Needed: 400,000 links a year, two per toy, each pushing the lower end of a walking robot's front or rear leg in and out. At the inner end a slider offers a lug 3.9 mm wide with a 2.15 mm hole for a 2 mm steel pin. At the outer end the leg offers a 3 mm moulded peg between two bosses that stand 8.3 mm apart. The two axes are parallel and 34.7 mm apart. The slider moves 4.4 mm, and the link swings by up to 8° either way. If a child holds the leg, the drive can push along the link with about 48 N at mid-stroke before its clutch slips. The link is seen from outside, and the toy is black there.

The inner end is a fork, because the slider has a single lug: a gap of 4.06 mm leaves 0.16 mm of play on the lug. The steel pin is pressed into both cheeks through 1.98 mm holes and turns in the lug. The outer end is a plain 3.2 mm eye for the peg. The link is 8 mm wide, which leaves 0.15 mm a side between the leg's bosses.

Between the ends the bar is a channel, 6 mm high and open below, with 1.4 mm sides and a 1.5 mm roof. A solid bar would be thick enough to sink and slow to cool. The weakest section is at the pin, where the two cheeks keep 2 × 1.97 × (6 − 1.98) = 16 mm², so 48 N makes only 3 MPa.

That is little for black ABS, injection moulded with its colour in it. The channel comes from the core and the cross holes from slides.

The model, in build123d:

```python
"""Push link. Lower link of the front and the rear leg; a slider pushes it."""

from math import asin, atan2, cos, degrees, radians, sin, tan
from build123d import *

DRAFT = 1.0
FINE_DRAFT = 0.6
INSIDE_R = 0.8
PIN_TIGHT = 1.98
PEG_FREE = 3.2
PLAY, CLOSE = 0.16, 0.12  # of a moulded running fit, and of the open-sided ones that lift the legs
HIP_R = 32.0
LEG = [(0, 0, 0.1), (0, 14, 0.1), (0, 28, 0.1), (0.9, 35.5, 0.5), (5.5, 39.2, 1.2), (11.8, 39.0, 1.25), (16.6, 36.8, 1.15),
       (19.8, 32.0, 1), (21.3, 23.0, 0.9), (21.3, 13.5, 0.8), (20.4, 5.5, 0.8), (18.4, -2.3, 0.8), (14.2, -10.6, 0.8),
       (9.6, -15.7, 0.9), (5.2, -17.0, 0.9), (2.0, -14.4, 0.5), (0.5, -8.0, 0.2)]
KNEE = (8.0, 30.0)
LINK_LONG = 29.0
LINK_GAP = 17.0
LINK_HALF = 4.0
LINK_HIGH = 3.0
LUG_HALF = 1.95
FORK_HALF = LUG_HALF + PLAY / 2
LINK_IN, LINK_Z, TAIL = 4.0, 44.7, 13.0  # the upper pins lie inside the hip axis
SIDE_TILT, END_TILT = 8, 24  # in the other half of a step the side legs splay to 20 degrees, and the end legs draw in to 10
END_HOVER = 1.8
RAIL_D = 2.4
JAW_REACH = 1.5
JAW_HALF = 3.4
THROW = 2.2
PUSH_X = 25.0
KNUCKLE_IN = 12.5
KNUCKLE_ARM = 4.5
KNUCKLE_Z = 27.3
SLIDER = 2.8
SLIDER_FOOT = 17.4
PUSH_Z = SLIDER_FOOT + 3 * SLIDER
Y = Vector(0, 1, 0)
ADD, CUT, KEEP = Mode.ADD, Mode.SUBTRACT, Mode.INTERSECT
ON_BASE = (Align.CENTER, Align.CENTER, Align.MIN)


def polar(r, angle, z=0):
    return Vector(r * cos(radians(angle)), r * sin(radians(angle)), z)


def slope(angle):
    return tan(radians(angle))


def level(z):
    return Plane.XY.offset(z)


def side_view(y=0):
    """A plane for outlines in (x, z); its normal points to -y."""
    return Plane.XZ.offset(-y)


def turn_in_plane(point, angle):
    u, v = point
    return u * cos(radians(angle)) - v * sin(radians(angle)), u * sin(radians(angle)) + v * cos(radians(angle))


def knee_height(tilt):
    sole = Edge.make_spline([turn_in_plane((u - KNEE[0], v - KNEE[1]), tilt) for u, v, _ in LEG[11:] + LEG[:2]])
    return -sole.bounding_box().min.Y


ENDS = (0, 3)
TAIL_BEND = degrees(asin((knee_height(SIDE_TILT) - LINK_Z) / LINK_LONG))  # a side leg's tail lies level at mid stroke
END_PIN_Z = LINK_Z - (knee_height(SIDE_TILT) - knee_height(END_TILT) - END_HOVER) * TAIL / (LINK_LONG + TAIL)
PIN_Z = [END_PIN_Z if k in ENDS else LINK_Z for k in range(6)]
RISE = [TAIL_BEND - degrees(atan2(LINK_Z - z, TAIL)) for z in PIN_Z]
TILT = [END_TILT if k in ENDS else SIDE_TILT for k in range(6)]
KNEES = [Vector(HIP_R - LINK_IN, PIN_Z[k]) + polar(LINK_LONG, RISE[k]) for k in range(6)]  # radius and height
ANKLES = [knee + polar(LINK_GAP, tilt - SIDE_TILT - 90) for knee, tilt in zip(KNEES, TILT)]
LOWER_PINS = [Vector(PUSH_X + THROW, PUSH_Z) if k in ENDS else Vector(HIP_R - KNUCKLE_IN + KNUCKLE_ARM, KNUCKLE_Z) for k in range(6)]
PUSH_LONG, LOWER_LONG = ((ANKLES[k] - LOWER_PINS[k]).length for k in (0, 1))


def rod(at, way, d, length, draft=0.0, mode=ADD):
    """A peg, boss or hole that starts with diameter d and narrows by its draft."""
    with Locations(Plane(origin=at, z_dir=way)):
        if draft:
            Cone(d / 2, d / 2 - length * slope(draft), length, align=ON_BASE, mode=mode)
        else:
            Cylinder(d / 2, length, align=ON_BASE, mode=mode)


def outline(points, plane=Plane.XY, corner=0.0):
    if sum(a[0] * b[1] - b[0] * a[1] for a, b in zip(points, [*points[1:], points[0]])) < 0:
        points = points[::-1]
    with BuildSketch(plane) as sketch:
        Polygon(*points, align=None)
        if corner:
            fillet(sketch.vertices(), corner)
    return sketch.sketch


def corners(us, vs):
    return [(us[0], vs[0]), (us[1], vs[0]), (us[1], vs[1]), (us[0], vs[1])]


def about(middle, half):
    return middle - half, middle + half


def prism(points, plane, depth, draft=0.0, corner=0.0, both=False, mode=ADD):
    extrude(outline(points, plane, corner), depth, taper=draft, both=both, mode=mode)


def tail_place():
    """The middle of the jaws; x runs along the tail, toward the link's pin."""
    return Rot(0, TAIL_BEND, 0) * Pos(-TAIL, 0, 0)


def jaw_gap(half=LINK_HALF):
    with BuildPart() as gap:
        with BuildSketch(side_view()):
            SlotCenterPoint((-2.6, 0), (0.4, 0), RAIL_D + CLOSE)
        extrude(amount=half, both=True)
    return tail_place() * gap.part


long = PUSH_LONG
fork = 4.5
tail = False

crotch, tip, rise = -LINK_HIGH - 0.6, -TAIL - JAW_REACH, tail_place().position.Z
with BuildPart() as bar:
    with BuildSketch(side_view()):
        SlotCenterPoint((long / 2, 0), (long, 0), 2 * LINK_HIGH)
    extrude(amount=LINK_HALF, both=True)
    if tail:
        with BuildPart():
            prism([(0, -LINK_HIGH), (4 - TAIL, -LINK_HIGH), (1 - TAIL, rise - JAW_HALF), (tip, rise - JAW_HALF + 1), (tip, rise + JAW_HALF - 0.8),
                   (1 - TAIL, rise + JAW_HALF), (3 - TAIL, rise + JAW_HALF), (crotch - 1.5, LINK_HIGH), (0, LINK_HIGH)], side_view(), LINK_HALF, both=True)
            half = [(1, LINK_HALF + 2.2), (3.4 - TAIL, 2.0), (tip + 0.05, 2.0)]
            prism(half + [(x, -y) for x, y in half[::-1]], Plane.XY, 5, FINE_DRAFT, both=True, mode=KEEP)
        add(jaw_gap(), mode=CUT)
    half = [(fork, FORK_HALF), (crotch, FORK_HALF), (crotch - 3.4, 0.5)]
    prism(half + [(x, -y) for x, y in half[::-1]], Plane.XY, 5, both=True, mode=CUT)
    with BuildPart(mode=CUT) as channel:
        prism(corners((fork + 1.5, long - 3.2), about(0, LINK_HALF - 1.4)), level(-LINK_HIGH), 2 * LINK_HIGH - 1.5, DRAFT)
        fillet(channel.edges().group_by(Axis.Z)[1] + channel.edges().group_by(Axis.Z)[-1], INSIDE_R)
    rod((0, -LINK_HALF, 0), Y, PIN_TIGHT, 2 * LINK_HALF, mode=CUT)
    rod((long, -LINK_HALF, 0), Y, PEG_FREE, 2 * LINK_HALF, mode=CUT)

result = bar.part
```
